A spraying quadcopter's arm folds sideways by 130 degrees, and this is the fixed half of the fold; 800 a year. Measured inboard from the fold's end face along the arm's axis, it receives a 35 mm aluminium tube that ends at 15 mm and has a 2.55 mm hole in its top at 56 mm for the tip of a set screw, and a locking collar that needs a 44 mm nose up to 14 mm and a Tr 48 × 3 thread from 14 to 25 mm. The moving half bears on the end face and has a 9.9 mm tongue, which turns on a hardened 5 mm pin, 20 mm long, standing upright in the plane of the face and 16 mm to the left of the axis, looking outboard. An 11 mm bundle of leads passes through the middle and bends with the fold, and at full thrust the joint carries 39 N m of bending, in pesticide mist.

Thread, nose and tube seat must share one axis, so the fork is turned, then slotted and notched on the mill. I use 7075-T6 because the thread and the thin cheeks take wear and knocks each time the arm is locked.

The tube is bonded 56 mm deep in a 35.1 mm bore, with an M2.5 set screw that fixes its rotation. The sleeve round it is 40 mm across.

A 10 mm slot takes the tongue and leaves two cheeks of 5 mm. The pin's hole is reamed to 4.98 mm through both, so the pin is pressed in and can't work out. The slot is 12.9 mm deep: its floor stops the fold at 130 degrees, and 2.1 mm of metal is left before the tube's seat.

The knuckle is rounded to 5 mm, and the 23 mm way gives the leads room to bend over it. Both ends of the thread are chamfered below its root, so the collar starts easily by hand.

CAD program (CadQuery, mm):

```python
"""Hinge fork. The end face lies at z = 0, inboard is -z, and the arm's top is toward -x."""

import math
import cadquery as cq

TUBE_D = 35
SLEEVE_D, SLEEVE_L, NOSE_D, END_WALL, WAY_D, BOND_GAP = 40, 71, 44, 15, 23, 0.1
THREAD_D, THREAD_P, THREAD_FROM, THREAD_TO = 48, 3, 14, 25  # trapezoidal, Tr 48 x 3
THREAD_ROOT = 44.5
THREAD_TIP = 1.1
THREAD_ANGLE = 30
THREAD_CHAMFER = (THREAD_D - NOSE_D) / 2  # both ends of the fork's thread are chamfered to below its root
PIN_L = 20
PIN_Y = 16
KNUCKLE_R = 5
TONGUE_W = 10
FORK_HOLE = 4.98
NOTCH_DEPTH = 12.9
NOTCH_Y = 8
NOTCH_R = 3.2
PIN_FLAT = 6
SET_SCREW_AT = 56
SET_SCREW_D = 2.5

THREAD_TURNS = (THREAD_TO - THREAD_FROM) // THREAD_P + 3


def hinge_half(outside):
    """The turned body with its end face at z = 0 and a round ridge for the knuckle, over which the leads bend; the pin runs along x."""
    seat = (TUBE_D + BOND_GAP) / 2
    half = (
        cq.Workplane("XZ")
        .polyline([(WAY_D / 2, KNUCKLE_R), (NOSE_D / 2, KNUCKLE_R), *outside, (SLEEVE_D / 2, 0.5 - SLEEVE_L), (SLEEVE_D / 2 - 0.5, -SLEEVE_L),
                   (seat + 0.5, -SLEEVE_L), (seat, 0.5 - SLEEVE_L), (seat, -END_WALL), (WAY_D / 2 + 1, -END_WALL), (WAY_D / 2, 1 - END_WALL)])
        .close()
        .revolve(360, (0, 0, 0), (0, 1, 0))
    )
    above = (
        cq.Workplane("YZ")
        .moveTo(-NOSE_D, 0)
        .lineTo(PIN_Y - KNUCKLE_R, 0)
        .threePointArc((PIN_Y, KNUCKLE_R), (PIN_Y + KNUCKLE_R, 0))
        .lineTo(NOSE_D, 0)
        .lineTo(NOSE_D, 2 * KNUCKLE_R)
        .lineTo(-NOSE_D, 2 * KNUCKLE_R)
        .close()
        .extrude(NOSE_D, both=True)
    )
    return half.cut(above)


def side_notches(body, x, depth):
    """Cuts both sides of the knuckle away beyond x."""
    notch = (
        cq.Workplane("XY", origin=(x, NOTCH_Y, -depth))
        .box(NOSE_D - x, NOSE_D - NOTCH_Y, depth + KNUCKLE_R, centered=False)
        .edges("|Z")
        .fillet(NOTCH_R)
    )
    return body.cut(notch).cut(notch.mirror("YZ"))


def thread_groove(body, root, mouth, start):
    """Cuts a right-handed trapezoidal groove, which passes +x at z = start, turn by turn."""
    half = THREAD_TIP / 2 + abs(mouth - root) * math.tan(math.radians(THREAD_ANGLE / 2))
    turn = (
        cq.Workplane("XZ")
        .polyline([(root, -THREAD_TIP / 2), (root, THREAD_TIP / 2), (mouth, half), (mouth, -half)])
        .close()
        .sweep(cq.Wire.makeHelix(THREAD_P, THREAD_P, root), isFrenet=True)
    )
    for k in range(THREAD_TURNS):
        body = body.cut(turn.translate((0, 0, start + k * THREAD_P)))
    return body


crest, nose = THREAD_D / 2, NOSE_D / 2
fork = hinge_half([(nose, -THREAD_FROM), (crest, -THREAD_FROM - THREAD_CHAMFER), (crest, THREAD_CHAMFER - THREAD_TO), (nose, -THREAD_TO), (SLEEVE_D / 2, -THREAD_TO)])
fork = thread_groove(fork, THREAD_ROOT / 2, crest + 0.3, -THREAD_TO - THREAD_P)
fork = fork.cut(
    cq.Workplane("XY", origin=(0, NOSE_D / 2, -NOTCH_DEPTH))
    .box(TONGUE_W, NOSE_D, NOTCH_DEPTH + KNUCKLE_R, centered=(True, True, False))
)
fork = side_notches(fork, PIN_L / 2, PIN_FLAT)
fork = fork.cut(cq.Workplane("YZ", origin=(0, PIN_Y, 0)).circle(FORK_HOLE / 2).extrude(NOSE_D / 2, both=True))
fork = fork.cut(cq.Workplane("YZ", origin=(0, 0, -SET_SCREW_AT)).circle(SET_SCREW_D / 2).extrude(-SLEEVE_D))

result = fork
```
